The shaft of a 750 W servo motor carries everything that turns. z runs rearward from the mounting face.

- Output: plain 19 h6, tip at z -40. A cover of 21 bore surrounds it from z -2.5 to 0.
- Front bearing: bore 20, z 2 to 14, inner ring 27 across.
- Sheet-steel core: bore 22.06, z 22.5 to 79.5, with a 6 x 6 x 56 key. A 3 mm plate, bore 21.95, is pressed on at each end.
- Rear bearing: bore 17, z 93 to 105, held by a 17 x 1 circlip.
- Encoder hub: 1:10 taper, 10 across at z 108.5, hub floor at z 116. An M4 screw enters 7.5 mm; a 2 mm pin at z 112.5, in line with the key, reaches to 3.8 mm from the axis.
- Loads: 392 N across the tip, 147 N along it, 7.2 N m, 4500 rpm.
- 30,000 a year.

Bending is greatest near the front bearing: about 18 N m on a 19.5 mm relief, or 25 MPa. Plain C45 is ample, so stiffness and fits rule.

A single 26 mm collar, from z 14 to 19.5, is the largest diameter. The front bearing comes up to it from the tip, and plates and core from the rear, so no part has to pass a step larger than its own seat. Behind the core a 21.4 mm length forms the rear bearing's shoulder.

The shaft is turned from bar. All seats and the taper are then ground between the same centres, which keeps bearings, core and encoder on one axis; 0.25 mm reliefs let the wheel run out. Bearing seats are 0.01 mm over nominal, for a light press.

Key and pin run in milled keyways on the same side, so the encoder is clocked to the poles. The pin's keyway is 2.05 wide and open at the end. The M4 thread is 10 deep, under a 60° centre.

CAD program (CadQuery, mm):

```python
"""Shaft. z = 0 lies in the mounting face."""

import cadquery as cq

TIP_D, TIP_L = 19, 40  # 19 h6 output shaft
LEAD_IN = 0.5
SHEET = 0.5
LAYERS = 112
STACK_Z = 23
STACK = LAYERS * SHEET
STACK_END = STACK_Z + STACK
CORE_Z = STACK_Z - SHEET
CORE_END = STACK_END + SHEET
CORE_SEAT = 22
KEY_W = 6
KEYWAY_DEPTH = 3.5
PLATE_T = 3
FRONT_BEARING = (20, 27, 42, 12)
REAR_BEARING = (17, 24.4, 40, 12)
FRONT_BEARING_Z, REAR_BEARING_Z, SEAT_PRESS = 2, 93, 0.01
STEP_Z, COLLAR_D, REAR_COLLAR_D = -1, 26, 21.4
CLIP_GROOVE = 16.2
CLIP_W = 1.1
STUB_D, STUB_TAPER, STUB_Z, STUB_END, STUB_TAP, STUB_DRILL = 10, 10, 107.5, 115.5, 10, 12.5  # taper 1:10
STUB_KEYWAY_W, STUB_KEYWAY_FLOOR, STUB_KEYWAY_Z = 2.05, 3.6, 111.5  # in line with the core's keyway
RELIEF_W, RELIEF_DEPTH, CENTRE_D = 2, 0.25, 4
M4 = 4
HUB_Z = STUB_Z + 1


def ring(outside, bore, z0, z1):
    return cq.Workplane("XY", origin=(0, 0, z0)).circle(outside / 2).circle(bore / 2).extrude(z1 - z0)


FRONT_SHOULDER = FRONT_BEARING_Z + FRONT_BEARING[3]
CLIP_Z = REAR_BEARING_Z + REAR_BEARING[3]
SHAFT_STEPS = [(TIP_D, -TIP_L, STEP_Z), (FRONT_BEARING[0] + SEAT_PRESS, STEP_Z, FRONT_SHOULDER), (COLLAR_D, FRONT_SHOULDER, CORE_Z - PLATE_T),
               (CORE_SEAT, CORE_Z - PLATE_T, CORE_END + PLATE_T + 1), (REAR_COLLAR_D, CORE_END + PLATE_T + 1, REAR_BEARING_Z),
               (REAR_BEARING[0] + SEAT_PRESS, REAR_BEARING_Z, STUB_Z)]  # diameter, from, to
SHAFT_RELIEFS = [(TIP_D, STEP_Z - 1, 1), (FRONT_BEARING[0], FRONT_SHOULDER - RELIEF_W, RELIEF_W), (CORE_SEAT, CORE_Z - PLATE_T, 1),
                 (REAR_BEARING[0], REAR_BEARING_Z, RELIEF_W), (STUB_D, STUB_Z, 1)]  # diameter, from, width


def taper_r(z):
    """Radius of the encoder's taper, z behind the hub's mouth."""
    return (STUB_D - z / STUB_TAPER) / 2


def shaft_profile():
    """(r, z) from the tip to the rear end, with a chamfer wherever a part is pushed on."""
    points = []
    for d, z0, z1 in SHAFT_STEPS:
        r, c = d / 2, 0.3 if z0 == STEP_Z or d in (CORE_SEAT, REAR_COLLAR_D) else LEAD_IN
        front, rear = z0 <= FRONT_SHOULDER, z0 >= FRONT_SHOULDER
        points += [(r - c, z0), (r, z0 + c)] if front else [(r, z0)]
        points += [(r, z1 - c), (r - c, z1)] if rear else [(r, z1)]
    tip = taper_r(STUB_END - LEAD_IN - HUB_Z)
    points += [(STUB_D / 2, STUB_Z), (STUB_D / 2, HUB_Z), (tip, STUB_END - LEAD_IN), (tip - LEAD_IN, STUB_END)]
    return list(dict.fromkeys(points))


shaft = (
    cq.Workplane("XZ")
    .polyline([(0, CENTRE_D * 0.87 - TIP_L), (CENTRE_D / 2, -TIP_L), *shaft_profile(), (M4 / 2 + 0.5, STUB_END), (M4 / 2, STUB_END - 0.87),
               (M4 / 2, STUB_END - STUB_TAP), (1.65, STUB_END - STUB_TAP), (1.65, STUB_END - STUB_DRILL), (0, STUB_END - STUB_DRILL - 1)])
    .close()
    .revolve(360, (0, 0, 0), (0, 1, 0))
)
for d, z, width in SHAFT_RELIEFS:
    shaft = shaft.cut(ring(d + 0.1, d - 2 * RELIEF_DEPTH, z, z + width))
shaft = shaft.cut(ring(COLLAR_D, CLIP_GROOVE, CLIP_Z, CLIP_Z + CLIP_W))

keyway = (
    cq.Workplane("XZ", origin=(0, CORE_SEAT / 2 - KEYWAY_DEPTH, STACK_Z + STACK / 2))
    .slot2D(STACK, KEY_W, 90)
    .extrude(-KEY_W)
)
stub_keyway = (
    cq.Workplane("XZ", origin=(0, STUB_KEYWAY_FLOOR, STUB_END))
    .slot2D(2 * (STUB_END - STUB_KEYWAY_Z) + STUB_KEYWAY_W, STUB_KEYWAY_W, 90)
    .extrude(-2)
)

result = shaft.cut(keyway).cut(stub_keyway)
```
